Five of these per fan form the pivots on which its head swings, so 500,000 are needed a year. Measured from the face that the screw is tightened against, each carries an acetal bush with a 5 mm flange, the 4 mm strap that the bush sits in, and, on all but one, a 1.6 mm nylon washer of 16 mm outer diameter, with 0.4 mm of play at either end of that full stack. The bush runs on 8 mm. Behind the face is either an M6 thread 15 mm deep or a 4 mm strap with a 6.2 mm hole and a lock nut 7 mm high. One screw can be reached only from the side, and there nothing may stand more than 20 mm above the face. The worst load is 123 N, across the pivot at mid-strap or along it. The motion is slow, about six swings a minute.

The play must not depend on how hard the screw is tightened, so the screw clamps on a shoulder. Its length is the stack plus play: 0.4 + 5 + 4 + 1.6 + 0.4 = 11.4 mm, at 8 mm diameter.

The M6 thread is 12 mm long. It passes a 4 mm strap and a 7 mm nut with 1 mm over, and stays short of the bottom of the 15 mm hole. With 123 N acting 7.4 mm from the face, the thread's root sees about 85 MPa even if the shoulder's seat gives no help, which low-carbon steel carries.

The head is a hexagon 13 mm across flats and 4.5 mm high, because a spanner can reach it from the side where a driver cannot. At half a million a year the screw is cold headed from C10C wire, trimmed to the hexagon, thread rolled and zinc plated. Its plain steps suit that process.

The model, in OpenSCAD:

```openscad
// Pivot screw.

$fn = 96;

WASHER_T = 1.6;
STRAP_T = 4;
PIVOT_D = 8;
PIVOT_FLATS = 13;
PIVOT_HEAD_H = 4.5;
PIVOT_THREAD = 12;
BUSH_FLANGE = 5;
END_PLAY = 0.4;
STAND_OFF = END_PLAY + BUSH_FLANGE;
SHOULDER = STAND_OFF + STRAP_T + WASHER_T + END_PLAY;

eps = 0.01;

module thread() {  // M6
    translate([0, 0, -PIVOT_THREAD])
        cylinder(r = 3, h = PIVOT_THREAD + eps);
}

module shoulder() {
    cylinder(d = PIVOT_D, h = SHOULDER + eps);
}

module head() {  // a spanner reaches it from the side
    translate([0, 0, SHOULDER])
        cylinder(d = PIVOT_FLATS / cos(30), h = PIVOT_HEAD_H, $fn = 6);
}

union() {
    thread();
    shoulder();
    head();
}
```
